A safety thermostat senses a water bath through a metal bulb, 6 mm in diameter and 90 long. We need something to hold that bulb against the underside of a flat aluminium heat spreader, in thermal paste, for the life of the bath. If it drops away, the limit acts late.

Take the spreader's underside as z = 0 and an M4 stud as x = 0. The stud points down 18 mm and stands opposite the middle of the bulb's length. The bulb's axis is at x = 17, square to x, and the spreader ends at x = 23. The heater's edge is at x = −14. Soft felt, 10 mm thick, is pushed on from below afterwards, starting about 5 mm under the spreader.

The bulb is fitted from below with the bath upside down or raised, and its capillary may be tugged during wiring. The place is damp at times and reaches about 120 °C. We need 3,000 a year.

Paste only conducts well while the bulb is pressed into it, so this part is a spring. I make it from 0.5 mm phosphor bronze, which is springy and does not rust. It is laser cut, bent and deburred.

A flat foot sits on the spreader under the stud's nut, with a 4.5 mm hole. From it the strip drops into a channel round the bulb. The channel is 5.6 mm deep for a 6 mm bulb, so fitting it bends the clip by 0.4 mm. Taking 13 mm from the nut's washer to the bulb, I estimate 3 × 110,000 × 0.42 × 0.4 / 13³ = 25 N. That is an upper figure, since the nut's washer clamps only part of the 40 mm width. Force and stress are to be tested.

The channel is 5.8 mm wide, 0.2 mm tight, so it also grips the bulb against a tug. Its far leg ends 1 mm short of the spreader and so cannot hold the clip off. The clip covers 40 mm of the bulb. Inside bend radii are 1 mm, twice the thickness.

The model, in OpenSCAD:

```openscad
// Bulb clip, drawn in its place in the bath: the spreader's underside is at z = 46 and the stud at x = 99.

$fn = 96;

RIM_Z = 198;
TANK_DEPTH = 150;
TANK_Z = RIM_Z - TANK_DEPTH;
CLEAR_M4 = 4.5;
PLATE_T = 2;
SPREADER_Z = TANK_Z - PLATE_T;
BULB_X = 116;
BULB_D = 6;
CLIP_W = 40;
CLIP_T = 0.5;
CLIP_GRIP = 0.2;
CLIP_PRESS = 0.4;
CLIP_STUD = [99, 0];
eps = 0.01;

function unit(v) = v / norm(v);
function left(v) = [-v.y, v.x];
function reversed(list) = [for (i = [len(list) - 1 : -1 : 0]) list[i]];

// One face of the strip, d to the left of points, with an arc at each right-angled bend
function face(points, t, r, d) =
    let (n = len(points),
         dirs = [for (i = [0 : n - 2]) unit(points[i + 1] - points[i])])
    concat(
        [points[0] + d * left(dirs[0])],
        [for (i = [1 : n - 2])
            let (u = dirs[i - 1],
                 v = dirs[i],
                 turn = sign(cross(u, v)),
                 bend = turn > 0 ? r + t : r,
                 centre = points[i] + bend * (v - u))
            for (k = [0 : $fn / 4])
                let (a = k * 360 / $fn)
                centre + (bend - turn * d) * (u * sin(a) - v * cos(a))],
        [points[n - 1] + d * left(dirs[n - 2])]
    );

// A strip bent along points in XZ at an inside radius of ratio * t, with its thickness to the left of them.
module folded(points, t, width, ratio = 1) {
    rotate([90, 0, 0])
        linear_extrude(width, center = true)
            polygon(concat(
                face(points, t, ratio * t, 0),
                reversed(face(points, t, ratio * t, t))
            ));
}

// A spring, drawn free, that seats on the spreader, grips the thermostat's bulb and presses it into paste there
foot = SPREADER_Z;
under = SPREADER_Z - BULB_D + CLIP_PRESS;
near = BULB_X - (BULB_D - CLIP_GRIP) / 2;
far = BULB_X + (BULB_D - CLIP_GRIP) / 2;

module clip() {
    difference() {
        folded([[far, foot - 1], [far, under], [near, under], [near, foot], [CLIP_STUD.x - 7, foot]],
               CLIP_T, CLIP_W, 2);
        translate([CLIP_STUD.x, CLIP_STUD.y, foot - CLIP_T - eps])
            cylinder(h = CLIP_T + 2 * eps, d = CLEAR_M4);
    }
}

clip();
```
